In a small air gripper this piston pushes a steel wedge forward by 6 mm, about a million times a year. It runs in a Ø7.5 mm bore in aluminium, which a clamp squeezes slightly and which warms in use. Measured from the rear stop, a flat face with a Ø5 mm air hole, the front stop lies at 14.6 mm: two small ledges left where a 6.2 mm wide slot crosses the bore. The first 2 mm from the rear stop are wider than Ø7.5 mm, for the thread that closes the bore. A bought lip seal, 7.5 × 4.9 × 2 mm, seals toward the rear. The wedge has a stem Ø3.05 mm and 5.8 mm long, with a 0.5 mm radius at its root, and must not work loose. Air at 6 bar gives 26.5 N. Yearly quantity is 300.

Acetal slides on the aluminium bore without scoring it. It swells with heat, and the clamp narrows the bore, so the piston is Ø7.35 mm and has 0.15 mm of play.

Two stops 14.6 mm apart and a 6 mm stroke fix the length at 8.6 mm. The seal groove, Ø4.9 × 2.4 mm, starts 3.2 mm from the air end. It leaves lands of 3.2 and 3.0 mm that guide the piston on both sides of the seal. At rest only the front 1.2 mm of the rear land is in the Ø7.5 mm bore; the seal is always in it.

The wedge's stem is pressed into a Ø3 mm socket 6.5 mm deep, with 0.05 mm of interference. The socket runs inside the seal groove, where 0.95 mm of wall remains. A countersink clears the radius at the stem's root.

The front ledges touch only about 1.6 mm², so 26.5 N gives 17 MPa. Acetal bears that, but the edge is the place to watch for wear.

Lands, groove and socket are turned in one chucking to keep the wedge on the bore's axis.

CAD program (build123d, mm):

```python
"""Gripper piston. Acetal, so that its two lands guide the wedge without scoring the bore. Bore and seal are greased."""

from math import radians, tan
from build123d import *

DRILL_POINT = 140  # carbide drills
LEAD_IN = 0.4  # chamfer on mouths and shaft ends
EDGE = 0.2  # chamfer on thin-walled turned pieces
GRIPPER_BACK = 14
GRIPPER_SHANK_L = 17
CYLINDER_D = 7.5
CYLINDER_END = 11.4
REAR_THREAD_L = 3.5
REAR_FLANGE_T = 1.5
PISTON_STROKE, PISTON_PLAY, PISTON_SOCKET = 6, 0.15, 6.5  # the play leaves room for heat and for the clamp's squeeze on the shank
WEDGE_STEM_D = 3
WEDGE_ROOT = 0.5
SEAL_GROOVE_D = 4.9
SEAL_GROOVE_W = 2.4
SEAL_LAND = 3.2
SHANK_END = -GRIPPER_BACK - GRIPPER_SHANK_L
REAR_SEAT = SHANK_END + REAR_FLANGE_T
PISTON_REST = REAR_SEAT + REAR_THREAD_L
PISTON_L = -CYLINDER_END - PISTON_REST - PISTON_STROKE  # it meets the front stop just before the gripper's jaws close on each other


def point_depth(d):
    return d / 2 / tan(radians(DRILL_POINT / 2))


def half_section(points):
    """The half section of a round piece, from (diameter, z) corners."""
    with BuildSketch(Plane.XZ, mode=Mode.PRIVATE) as sketch:
        with BuildLine():
            Polyline([(d / 2, z) for d, z in points], close=True)
        make_face()
    return sketch.sketch


def step(d, z0, z1, start=0, end=0):
    """The corners of one diameter from z0 to z1, with a chamfer at either end (negative in a bore)."""
    first = [(d - 2 * start, z0), (d, z0 + abs(start))] if start else [(d, z0)]
    return first + ([(d, z1 - abs(end)), (d - 2 * end, z1)] if end else [(d, z1)])


def blind_hole(d, depth, thread=0, thread_depth=0):
    """The solid of a drilled hole that goes down from z = 0, with its thread and its drill point."""
    mouth = [(thread, 0), (thread, -thread_depth), (d, -thread_depth)] if thread else [(d, 0)]
    with BuildPart(mode=Mode.PRIVATE) as hole:
        revolve(half_section([(0, 0), *mouth, (d, -depth), (0, -depth - point_depth(d))]), Axis.Z)
    return hole.part


PISTON_D = CYLINDER_D - PISTON_PLAY
PISTON_OUTSIDE = step(PISTON_D, 0, PISTON_L, LEAD_IN, EDGE)

with BuildPart() as piston:
    revolve(half_section([(0, 0), *PISTON_OUTSIDE, (0, PISTON_L)]), Axis.Z)
    groove = step(SEAL_GROOVE_D, SEAL_LAND, SEAL_LAND + SEAL_GROOVE_W) + step(CYLINDER_D, SEAL_LAND, SEAL_LAND + SEAL_GROOVE_W)[::-1]
    revolve(half_section(groove), Axis.Z, mode=Mode.SUBTRACT)
    with Locations((0, 0, PISTON_L)):
        add(blind_hole(WEDGE_STEM_D, PISTON_SOCKET), mode=Mode.SUBTRACT)
        CounterSinkHole(WEDGE_STEM_D / 2, WEDGE_STEM_D / 2 + WEDGE_ROOT, PISTON_SOCKET, counter_sink_angle=90)

result = piston.part
```
